The free end of a seeder's cross shaft needs a support. The shaft is 6 mm stainless bar, turns at 60 rpm at most and, with its two plastic seed wheels, weighs under 200 g. Its axis runs 27 mm below the underside of a 20 mm slotted frame rail, slot 6, and at right angles to it. A seed hopper ends 38 mm inboard of the rail's centre line. The shaft is pushed in lengthwise from outside, past the rail, after the support is mounted. Dry, dusty outdoor use; one a year.

With about 1 N on it and slow turning, the shaft doesn't need a bearing of its own. A 6.3 mm hole in 3 mm sheet is enough, and its 0.3 mm of play lets the long shaft find its line between two supports.

The part is a small angle, 20 mm wide, of 5052-H32, which bends well at 3 mm inside radius. Its foot lies under the rail with one M5 screw on the rail's centre line. The wall hangs 22 mm inboard of that line, which leaves 16 mm to the hopper. It reaches 40 mm down, 13 mm past the axis, so there is about 10 mm of metal below the hole.

The hole is round and closed, since the shaft comes in lengthwise. Laser cutting and one bend make the piece, and aluminium needs no coating here.

The part in CadQuery (millimetres):

```python
"""Seed hanger, drawn upside down: z = 0 lies against the rail's underside and z points down; y = 0 is the wall's inboard face and y runs outboard."""

import cadquery as cq

BAR = 20
SHEET, BEND_R = 3, 3
CLEAR = {2.5: 2.9, 3: 3.4, 4: 4.5, 5: 5.5, 6: 6.6}
WIDTH = 500
FOOT_Z, LEG, POST = 10, 205, 155
MID_Z = FOOT_Z + LEG + BAR
TOP_Z = MID_Z + POST + BAR
SIDE_Y = (WIDTH - BAR) / 2
SEED_Z = 363
SEED_SHAFT_D = 6
SEED_HANGER_Y = 218
SEED_DROP = TOP_Z - BAR - SEED_Z
xs = (-10, 10)
foot = 30
height = SEED_DROP + 13
foot_holes = [(0, SIDE_Y - SEED_HANGER_Y, CLEAR[5])]
wall_holes = [(0, SEED_DROP, SEED_SHAFT_D + 0.3)]
radius = BEND_R

sheet = (
    cq.Workplane("YZ")
    .workplane(offset=xs[0])
    .polyline([(0, 0), (foot, 0), (foot, SHEET), (SHEET, SHEET), (SHEET, height), (0, height)])
    .close()
    .extrude(xs[1] - xs[0])
)
x_mid = (xs[0] + xs[1]) / 2
sheet = sheet.edges(cq.selectors.NearestToPointSelector((x_mid, SHEET, SHEET))).fillet(radius)
sheet = sheet.edges(cq.selectors.NearestToPointSelector((x_mid, 0, 0))).fillet(radius + SHEET)

for face, holes in (("XY", foot_holes), ("XZ", wall_holes)):
    for u, v, d in holes:
        sheet = sheet.cut(cq.Workplane(face).center(u, v).circle(d / 2).extrude(SHEET, both=True))

result = sheet
```
